- This flange closes a strain wave gear's grease room and carries the motor shaft's front bearing and seal.
- Datum: the circular spline's rear face, z = 0, z toward the motor.
- Spline: 85 mm outside, 63.6 mm bore. An O-ring in its rear face, in a groove from 66 to 69.2 mm across, seals against this flange. Twelve M4 x 25 screws on a 75 mm circle, first at 15°, go through flange and spline into a sleeve beyond; their heads seat at z = 5.
- Round it: an 85 H6 bore up to z = 4, then the stator's sleeve, 85 H7, up to z = 12. That sleeve has radial holes for M3 screws at z = 8.5, at 0, 90, 180 and 270°.
- Bearing: 30 x 42 x 7, from z = 8 to 15. Lip seal: 30 x 40 x 5, on the gear's side of it. A ring on the shaft, 33.5 mm across, turns just ahead of the bearing.
- Motor: windings begin at z = 12.5, the rotor at z = 16.
- Gear torque 204 N m peak; motor or brake reaction 2.5 N m.
- Need: 1,500 a year.

Shaft and stator take their centre from this piece, and it takes its own from the gear's bore, so it is turned from 6061 with its seats in line. One 85 js6 rim, 11.5 mm high, sits in the gear's bore and also centres the stator's sleeve.

Seal and bearing follow each other in the middle: a 40 mm bore, a lip of 37 mm that the shaft's ring clears, and a 42.02 mm seat that takes retaining compound. A 48 mm boss carries the bearing up to z = 15, inside the windings and short of the rotor.

The M4 heads stand on 5 mm of plate, in twelve radial slots 8 mm wide and open at the rim. At 3.8 N m each screw pulls 4.75 kN, so the gear's joint grips 12 × 4,750 × 0.15 × 0.0375 = 320 N m against 204. Under a head that is about 210 MPa. The radial M3 threads lie in the metal left between slots.

CAD program (build123d, mm):

```python
"""Large front flange. The spline's rear face, z = 0 in the brief, lies at z = 52 here; z runs toward the motor in both."""

import math
from types import SimpleNamespace as Sizes
from build123d import *

LARGE = Sizes(
    name="Large", d=112, length=154, mouth_z=148, gap=2, branch_z=79, branch_d=111, branch_len=71, blend=13,
    cap_disc=78, cap_round=2, cap_pcd=97,
    wall=4, floor=9, web_z=24, web_seat=33.5, web_top=35, rim_z=124, mouth_d=105, notch=16,  # housing
    step_d=102, rib_bore=92, link_bore=40, link_pcd=56, link_n=12, link_m=5, dowel=3, dowel_len=8,  # face for the neighbour
    hub_d=72, hub_z=4, hub_boss=44, hub_top=20, link_seat=11, link_screw=20,  # output hub
    roller_d=107, roller_mid=75, roller_top=19, pcd=97, n=20, case_screw=20, keeper_screw=16,  # output bearing
    sleeve_d=90.5, sleeve_bore=81, register=86, shoulder_z=26, shoulder_d=65.5,  # gear sleeve
    gear_cord=1.2, spline_ring=66, roller_ring=88, grease=30,  # the gear's O-rings, and its grease in grams
    seam_z=56, stator_seat=82.5, seat_z=130,  # stator sleeve
    gear=25, pitch_d=63.5, spline_d=85, spline_z=42, spline_top=52, spline_pcd=75, spline_n=12, m=4, spline_screw=25,  # strain wave gear
    cup_d=40, cup_bore=20, cup_top=25, cup_pcd=30, cup_n=8, cup_m=6, cup_screw=20, retainer_top=28,  # flexspline's boss
    tube_d=15, tube_bore=12, shaft_bore=18, nose_d=30, nose_in=4, nose_pcd=24, nose_m=3, nose_screw=12,  # tube and shaft
    groove_d=29, groove_w=0.8, clip_d=33.5, guide_d=21, guide_w=4, slow_hub=16.8,  # the shaft's retaining ring and the tube's bearing
    plate_top=57, collar_top=63.5, boss_d=48, seal_d=40, seal_w=5, lip_d=37, front_z=60, front_d=42, front_w=7,  # front flange
    stator_d=85, stack_z=70, stack=23, coil=5.5, coil_d=80.6, air_d=63, rotor_bore=51, rotor_seat=13,  # motor
    brake_d=72, brake_z=103, brake_pcd=62, brake_m=3, brake_screw=12, flats_d=28, flats=26,  # brake
    tail_d=25, tail_top=128, rear_z=113.5, rear_d=37, rear_w=7, spring=1.5, rear_boss=42,  # rear bearing
    dish_z=119, dish_floor=125, dish_d=76, dish_top=132,  # rear flange
    track_d=54, slow_d=32, track_top=131, cord=2, cord_seat=2.6, spigot_band=0.25, cap_wall=2.8, cap_screw=20,  # encoders and cap
    board_d=103.5, board_z=137, board_at=63, board_bore=15, wire=2.6, pair=2.6, phase=2,  # drive board and wires
    bus_x=31, bus_y=6, tube_y=30, signal_at=(14, 21), motor_x=28, brake_at=(-30, 14), encoder_y=38, bus_w=12.6, bus_h=7.4, motor_w=11.6,  # its connectors
    rated=140, peak=204, speed=150, motor="2.4 N m, 48 V, 16.5 A, 2500 rpm", brake="2.5 N m, 48 V 12 W",
    front_bearing="6806-2Z", rear_bearing="6805-2Z", roller_load="static 28 kN",
    grams=dict(spline=210, cup=84, wave=126, stack=291, coils=170, rotor=191, brake=290, disc=35))
CLOSE = 0.02
CASE_M = 3
SLEEVE_THREAD = 4.5
SLEEVE_EDGE = 4.5
FRONT_SCREWS_AT = (0, 90, 180, 270)
LEAD_IN = 0.5
CLEAR = {2: 2.4, 2.5: 2.9, 3: 3.4, 4: 4.5, 5: 5.5, 6: 6.6, 8: 9}
PITCH = {2: 0.4, 2.5: 0.45, 3: 0.5, 4: 0.7, 5: 0.8, 6: 1, 8: 1.25}
CORE = {2: 1.6, 2.5: 2.05, 3: 2.5, 4: 3.3, 5: 4.2, 6: 5, 8: 6.8}
HEAD = {2: 3.8, 2.5: 4.5, 3: 5.5, 4: 7, 5: 8.5, 6: 10, 8: 13}  # ISO 4762
UP = (Align.CENTER, Align.CENTER, Align.MIN)


def polar(radius, angle):
    return radius * math.cos(math.radians(angle)), radius * math.sin(math.radians(angle))


def pattern(pcd, count, start=None):
    """Spots on a bolt circle; without a start they straddle the x axis."""
    return [polar(pcd / 2, (180 / count if start is None else start) + 360 * k / count) for k in range(count)]


def half_section(*corners):
    """The sketch of a turned piece, from corners (diameter, z) or (diameter, z, chamfer)."""
    points, out = [Vector(c[0] / 2, c[1]) for c in corners], []
    for k, (corner, p) in enumerate(zip(corners, points)):
        sides = (points[k - 1], points[(k + 1) % len(points)])
        out += [p + (q - p).normalized() * corner[2] for q in sides] if any(corner[2:]) else [p]
    with BuildSketch(Plane.XZ) as section:
        with BuildLine():
            Polyline(*out, close=True)
        make_face()
    return section.sketch


def holes(d, z0, z1, spots=((0, 0),), on=Plane.XY):
    with Locations(*[on.location * Pos(x, y, min(z0, z1)) for x, y in spots]):
        Cylinder(d / 2, abs(z1 - z0), align=UP, mode=Mode.SUBTRACT)


def drill_depth(m, thread):
    return thread + round(3 * PITCH[m] * 2 + 0.5) / 2


def blind_threads(m, z, thread, spots, on=Plane.XY):
    """Tapped from the face at z, downward if thread is negative."""
    holes(m, z, z + thread, spots, on)
    holes(CORE[m], z, z + math.copysign(drill_depth(m, abs(thread)), thread), spots, on)


def radial(angle, z):
    """A plane on the axis whose z points outward."""
    return Plane((0, 0, z), (0, 0, 1), (*polar(1, angle), 0))


def front_screws(j):
    """Angle and height of the screws that hold the stator sleeve on the front flange."""
    return [(angle, j.seam_z + SLEEVE_EDGE) for angle in FRONT_SCREWS_AT]


def radial_slots(width, r0, r1, angles, z0, z1):
    with BuildSketch(Plane.XY.offset(z0)) as slots:
        for angle in angles:
            SlotCenterPoint(polar((r0 + r1) / 2, angle), polar(r1, angle), width)
    extrude(slots.sketch, amount=z1 - z0, mode=Mode.SUBTRACT)


def head_slot(j):
    return math.ceil(HEAD[j.m] + 0.5)


def spline_angles(j):
    return [360 * (k + 0.5) / j.spline_n for k in range(j.spline_n)]


j = LARGE

seal_z, top, relief = j.spline_top + 1, j.front_z + j.front_w, j.pitch_d + 1.4
with BuildPart() as part:
    revolve(half_section((relief, j.spline_top), (j.spline_d, j.spline_top, 0.3), (j.spline_d, j.collar_top, LEAD_IN), (j.boss_d, j.collar_top), (j.boss_d, top, 0.3),
                         (j.front_d + CLOSE, top, LEAD_IN), (j.front_d + CLOSE, j.front_z), (j.lip_d, j.front_z), (j.lip_d, seal_z + j.seal_w), (j.seal_d, seal_z + j.seal_w),
                         (j.seal_d, seal_z, LEAD_IN), (relief, seal_z)), Axis.Z)
    radial_slots(head_slot(j), j.spline_pcd / 2, j.spline_d / 2, spline_angles(j), j.plate_top, j.collar_top)
    holes(CLEAR[j.m], j.spline_top, j.plate_top, pattern(j.spline_pcd, j.spline_n))
    for angle, z in front_screws(j):
        blind_threads(CASE_M, j.spline_d / 2, -SLEEVE_THREAD, [(0, 0)], radial(angle, z))

result = part.part
```
